- Holds a bimetal switch in the air under a terminal box, so that it feels the cabinet's temperature while its contacts are kept from flammable gas.
- Switch: 13.5 mm in diameter, 20 mm long, with two 3 mm leads at one end. Epoxy is poured over it, and the leads go up into the box.
- Datum: the shoulder under the box, on the entry's axis. Box wall 2 mm, hole 20.3 mm; a 1.5 mm bonded seal, 28 mm across, lies outside it. Inside are a 1 mm serrated washer and a 4 mm M20 x 1.5 lock nut.
- Free room below the shoulder: 25 mm radius, 70 mm length.
- It must be earthed through its fixing.
- IP66, salt air, knocks from fitters. 1,000 a year.

The switch must feel the air but never meet the gas, so the housing is a closed metal cup with its only opening inside the box. Aluminium carries heat well to the switch.

It is sawn from 35 mm hexagon bar and turned. A 7 mm length stays hexagonal for the spanner; the cup below it is only skimmed to 34.5 mm, as taking off more would just make chips. The price is about 100 g of metal, which slows the switch a little. Frost comes slowly enough for that.

A 14 mm bore runs from the neck to a 3 mm floor. The switch sits at the bottom, with over 30 mm of depth above it for epoxy, and the open neck is the pouring hole. About 2 mm of wall remains under the M20 thread. The neck is 11 mm long, and the stack on it takes 8.5 mm.

Anodising protects the outside from salt. Only the thread is masked, because the coating would insulate the earth path, which runs through the lock nut and the serrated washer inside the dry box. The shoulder is coated too: left bare, it would corrode in salt air against the steel ring of the bonded seal.

CAD program (CadQuery, mm):

```python
"""Thermostat housing, drawn upside down: z = 0 is the shoulder, and +z points down, away from the box."""

import math

import cadquery as cq

M20 = 20
ENTRY_L = 11
EASE = 1
STAT_AF, STAT_HEX, STAT_D, STAT_L = 35, 7, 34.5, 44
STAT_BORE = 14
STAT_FLOOR = 3


def turned(profile, af):
    """A profile of (diameter, z) revolved; it is turned from hexagon bar."""
    bar = cq.Workplane("XY").polygon(6, af / math.cos(math.pi / 6)).extrude(100, both=True)
    return (
        cq.Workplane("XZ")
        .polyline([(d / 2, z) for d, z in profile])
        .close()
        .revolve(360, (0, 0, 0), (0, 1, 0))
        .intersect(bar)
    )


def hexagon(af, start, end):
    """Profile over the corners of a hexagon, chamfered at both ends."""
    corners, land = 1.2 * af, af - 0.5
    rise = (corners - land) / 4
    return [(land, start), (corners, start + rise), (corners, end - rise), (land, end)]


def entry(d):
    """Profile of an entry's thread, which runs out on a full shank that centres the seal."""
    return [(d - 2 * EASE, -ENTRY_L), (d, -ENTRY_L + EASE), (d, 0)]


floor = STAT_L - STAT_FLOOR

result = turned([*entry(M20), *hexagon(STAT_AF, 0, STAT_HEX), (STAT_D, STAT_L - EASE), (STAT_D - 2 * EASE, STAT_L),
                 (0, STAT_L), (0, floor), (STAT_BORE, floor), (STAT_BORE, -ENTRY_L)], STAT_AF)
```
